- What it does: closes the service window in a robot's forearm tube, and brings a cable bundle in through the same place.
- Datum: the tube's axis is z, and the window's centre is at z = 0, facing +x.
- Tube: 80 mm outside, 3 mm wall. The window is 84 mm long and 36 mm wide. M3 threads are tapped in the wall at z = 48.5 (0° round the tube) and z = −48.5 (24° to each side).
- Bundle: 12 mm thick, coming from the −z end and sloping inward at 30° to the tube. It crosses the wall near z = −22.
- Four pairs of plugs lie behind the window. Fitters must reach them without cutting or unplugging the bundle.
- The bundle flexes as the forearm rolls 180° each way, and the plugs must not feel it.
- Indoors, dusty.
- One per robot, 300 robots a year.

To reach the plugs, a fitter must lift the hatch away while the bundle stays connected, so the cable passage cannot be a closed hole. I make it a small hood over a 14.4 mm channel, sloping at 30° and open on the side toward the tube. The hatch then goes on and off over the bundle.

The plate is 2.5 mm thick and curved to the 80 mm tube. At 110 × 48 mm it overlaps the window by 13 mm at the ends, where the screws are, and by 6 mm along the sides. Three M3 screws hold it, two of them at the end where the bundle pulls.

Outside the hood a barbed tongue runs along the bundle for a cable tie. The flexing of the roll ends at that tie, and the plugs hang slack behind it.

To go on over the bundle, the channel has to run on through the plate's −z end. By itself the hatch would let dust in: the window would stay open under the bundle, 14.4 mm wide and about 5 mm along the tube, and the hood leaves 1.2 mm round the bundle. I therefore seal it with non-hardening putty, laid all round the bundle, thickest underneath, just inside the hood's mouth and clear of the tie, before the hatch goes on. The hatch then spreads it into the narrow gap in the hood and, under the bundle, against the window's edge. It lies behind the tie, so the flexing doesn't work it loose. It peels off by hand when the plugs are to be reached, and is laid afresh afterwards.

A curved plate with a slanted, undercut channel is simple to sinter in PA12 and awkward to mould or mill.

The model, in build123d:

```python
"""Cable entry. The forearm's hatch. Its hood is open underneath and goes on over the bundle, which is tied to its tongue."""

import math
from dataclasses import dataclass
from build123d import *

CLEAR = {3: 3.4, 4: 4.5, 5: 5.5, 6: 6.6, 8: 9, 10: 11, 12: 13.5}
HEAD_BORE = {3: 6.5, 4: 7.5, 5: 9.5, 6: 11, 8: 14, 10: 18, 12: 19.5}
REAM_STOCK, REAM_PAST = 0.2, 1.5  # a reamer's drill is so much smaller and, in a blind hole, deeper
CUT = Mode.SUBTRACT
FOREARM_BUNDLE = 12


@dataclass(frozen=True)
class Link:
    """A tube and the flanges that are bonded, pinned and screwed into its bored ends."""
    tube_d: float
    wall: float
    flange_d: float
    circle: float
    count: int
    pilot_d: float
    pilot_l: float
    spigot_l: float
    set_screw: int
    set_at: float

    @property
    def seat_d(self):
        return self.tube_d - 2 * self.wall + 1


FORE = Link(80, 3, 96, 88, 8, 76, 8, 40, 4, 5)
ENTRY_L = 84
ENTRY_W = 36
ENTRY_SLOPE = 30
ENTRY_BORE_D = FOREARM_BUNDLE + 2
ENTRY_T, ENTRY_RIM = 2.5, 13
ENTRY_SLANT = Pos(FORE.tube_d / 2 - FORE.wall / 2, 0, -22) * Rot(0, -ENTRY_SLOPE, 0)


@dataclass(frozen=True)
class Holes:
    """Holes of one kind that enter a face; the face's z points out of the metal."""
    face: Plane
    spots: list
    d: float
    depth: float
    thread: int = 0
    thread_depth: float = 0
    blind: bool = False
    head_d: float = 0
    head_depth: float = 0
    reamed: bool = False
    sink_d: float = 0

    @property
    def seats(self):
        """Where the heads of the screws bear."""
        return [self.face.location * Pos(x, y, -self.head_depth) for x, y in self.spots]


def ahead(x, z=0):
    return Plane((x, 0, z), (0, 1, 0), (1, 0, 0))


def grid(xs, ys):
    return [(x, y) for x in xs for y in ys]


def both(size):
    return -size, size


def clear(face, spots, screw, depth, sunk=0):
    return Holes(face, spots, CLEAR[screw], depth, head_d=HEAD_BORE[screw] if sunk else 0, head_depth=sunk)


def radial(face, d, angle, z):
    """The plane that touches a cylinder about the face's z axis."""
    return Plane(face.location * Rot(0, 0, angle) * Pos(d / 2, 0, z) * Rot(0, 90, 0))


ENTRY_SCREWS = [(0, (ENTRY_L + ENTRY_RIM) / 2), *grid(both(24), [-(ENTRY_L + ENTRY_RIM) / 2])]  # angle and place along the tube


def outline(points, plane=Plane.XY):
    """A closed sketch through (x, y) or (x, y, corner radius)."""
    face = Face(Wire.make_polygon([p[:2] for p in points]))
    for x, y, radius in (p for p in points if len(p) > 2):
        face = face.fillet_2d(radius, [min(face.vertices(), key=lambda v: math.dist((v.X, v.Y), (x, y)))])
    return plane * (face if face.normal_at().Z > 0 else -face)


def drill(patterns):
    tools = []
    for holes in patterns:
        r = holes.d / 2
        steps = [(r, holes.depth)]
        if holes.thread:
            steps = [(holes.thread / 2, holes.thread_depth)] + steps * holes.blind
        if holes.reamed and holes.blind:
            steps.append((r - REAM_STOCK / 2, holes.depth + REAM_PAST))
        if holes.head_d:
            steps.insert(0, (holes.head_d / 2, holes.head_depth))
        starts = [0] + [depth for _, depth in steps]
        side = [p for (radius, depth), start in zip(steps, starts) for p in ((radius, -start), (radius, -depth))]
        if holes.sink_d:
            side[:1] = [(holes.sink_d / 2, 0), (r, r - holes.sink_d / 2)]
        tool = revolve(outline([(0, 0), *side, (0, side[-1][1] - 0.6 * side[-1][0] * holes.blind)], Plane.XZ), mode=Mode.PRIVATE)
        tools += [holes.face.location * Pos(x, y) * tool for x, y in holes.spots]
    add(tools, mode=CUT)


def tie_tongue(frame, r, root, tip):
    """Lies on the +x side of a bundle that runs along z; a barb keeps the tie on."""
    barb = math.copysign(2.5, root - tip)
    extrude(frame * outline([(r, root), (r + 4, root), (r + 4, tip + barb), (r + 5.5, tip + barb), (r + 5.5, tip), (r + 1, tip), (r, tip + barb)], Plane.XZ), 6, both=True)


ENTRY_HOLES = [clear(radial(Plane.XY, FORE.tube_d + 2 * ENTRY_T, *at), [(0, 0)], 3, ENTRY_T + 0.5, 0.3) for at in ENTRY_SCREWS]

r, way = FORE.tube_d / 2, ENTRY_BORE_D / 2
with BuildPart() as entry:
    with BuildSketch(ahead(0)):
        RectangleRounded(ENTRY_W + 12, ENTRY_L + 2 * ENTRY_RIM, 6)
    extrude(amount=r + 2 * ENTRY_T)
    Cylinder(r + ENTRY_T, 2 * ENTRY_L, rotation=(0, 0, 180), mode=Mode.INTERSECT)
    with Locations(ENTRY_SLANT * Pos(-4, 0, 0)):
        Box(ENTRY_BORE_D + 16, ENTRY_BORE_D + 6, 36)
    tie_tongue(ENTRY_SLANT, way, -16, -32)
    Cylinder(r, 2 * ENTRY_L, rotation=(0, 0, 180), mode=CUT)
    with BuildSketch(Plane(ENTRY_SLANT)):  # the bundle's channel; putty seals it just inside the hood's mouth
        with Locations((-20, 0)):
            SlotCenterToCenter(40, ENTRY_BORE_D + 0.4)
    extrude(amount=40, both=True, mode=CUT)
    drill(ENTRY_HOLES)

result = entry.part
```
